Design the buffer between a robot's swinging lower arm and the iron stop that ends its travel. Two go on each robot, one for each end of travel, so 800 a year.

The stop's flank is flat, 47 mm wide and 53 long, with two M6 threads on its long middle line, 30 mm apart. The arm's lug comes up parallel to it. At the end of the arm's range 28 mm remain between the two, and the buffer should leave 2 mm of them free, so that the arm touches it only when it overruns.

The force acts at a radius of 226 mm. The loaded arm at rest leans on the buffer with 28 kN; a slow run at the drive's peak presses with 77 kN. The lug must not meet a screw head in either case. In a crash the buffer may be spoiled, if it is quick to replace. Expect grease and factory dust.

The buffer must yield in a crash and still hold 77 kN, so I choose hard TPU of 70 Shore D. It is milled from plate, since a plain block at 800 a year doesn't need a mould.

The block is 46 x 52 mm, just inside the stop's flank, and 26 mm thick. Less its two screw holes it has about 2,200 mm², so it bears 13 MPa with the arm at rest and 35 at the drive's peak.

The screw heads are sunk 20 mm deep and clamp a floor of 6 mm. An M6 head is 6 mm high, so the lug can press the block in by 14 mm before it meets steel. Two screws from the front make it quick to change. The upright corners are rounded 2 mm.

CAD program (FreeCAD, mm):

```python
"""Shoulder pad."""

import FreeCAD as App
import Part
from FreeCAD import Vector

CLEAR = {3: 3.4, 4: 4.5, 5: 5.5, 6: 6.6, 8: 9, 10: 11, 12: 13.5, 16: 17.5, 20: 22}
SUNK = {5: 10, 6: 11, 8: 15, 10: 18, 12: 20, 16: 26}
J2_PAD = (46, 52, 26)
PAD_SCREWS = 30
PAD_SEAT = 6


def pad_cuts(pad):
    cuts = []
    for side in (-1, 1):
        y = side * PAD_SCREWS / 2
        cuts.append(Part.makeCylinder(CLEAR[6] / 2, pad[2] + 2, Vector(0, y, -1)))
        cuts.append(Part.makeCylinder(SUNK[6] / 2, pad[2], Vector(0, y, PAD_SEAT)))
    return cuts


pad = J2_PAD

body = Part.makeBox(*pad, Vector(-pad[0] / 2, -pad[1] / 2, 0))
body = body.makeFillet(2, [e for e in body.Edges if e.BoundBox.ZLength > pad[2] / 2])

result = body.cut(pad_cuts(pad)).removeSplitter()
Part.show(result)
```
